The front of a robot vacuum cleaner rides on a small swivelling roller.

- It turns on a fixed steel axle of 2 mm diameter, 10 mm above the floor.
- The cheeks of its fork are 13.8 mm apart at the axle and 13.6 mm at the roller's top.
- It carries up to 10 N at 0.27 m/s, on hard floors and short carpet.
- The fork swivels whenever the robot turns, so the roller also twists on the spot; it should do so easily and not scratch the floor.
- Dust and hair are always present, and nobody will oil it.
- Yearly need: 60,000.

The axle's height fixes the radius at 10 mm. The roller is 13 mm wide, which leaves at least 0.3 mm at each cheek.

Acetal runs dry on steel. The 2.2 mm bore is as long as the roller is wide, so its pressure is 10 / (2 x 13) = 0.4 MPa. At 27 rad/s the bore slides at under 0.03 m/s, which is light duty for a dry bearing.

The tread is crowned: 10 mm radius in the middle and 8.3 mm at the edges. On a hard floor only the middle touches, so little of the tread has to scrub when the fork swivels, and the edges at its sides stay 1.7 mm clear of the floor.

Both sides are recessed between hub and rim, down to a 2 mm web. A solid roller would be thick plastic that sinks as it cools and spoils the roundness. The mould parts at the crown, the largest diameter, and is fed through a side face, away from the tread. The parting line thus runs on the ring that touches the floor, where flash could scratch: the drawing must limit it to 0.05 mm, and rollers with more are tumbled smooth.

CAD program (CadQuery, mm):

```python
"""Caster roller, drawn lying on its side: z runs along the axle, and the origin is the roller's middle."""

import cadquery as cq

PIN_FREE = 2.2
ROLLER_R = 10
ROLLER_W = 13

half = ROLLER_W / 2
side = [(PIN_FREE / 2, half), (3, half), (3.1, 1), (6.4, 1), (6.5, half), (ROLLER_R - 1.7, half)]
roller = (
    cq.Workplane("XZ")
    .polyline(side)
    .radiusArc((ROLLER_R, 0), 14)
    .radiusArc((ROLLER_R - 1.7, -half), 14)
    .polyline([(r, -z) for r, z in side[-2::-1]], includeCurrent=True)
    .close()
    .revolve(360, (0, 0, 0), (0, 1, 0))
    .rotate((0, 0, 0), (0, 0, 1), 180)
)

result = roller
```
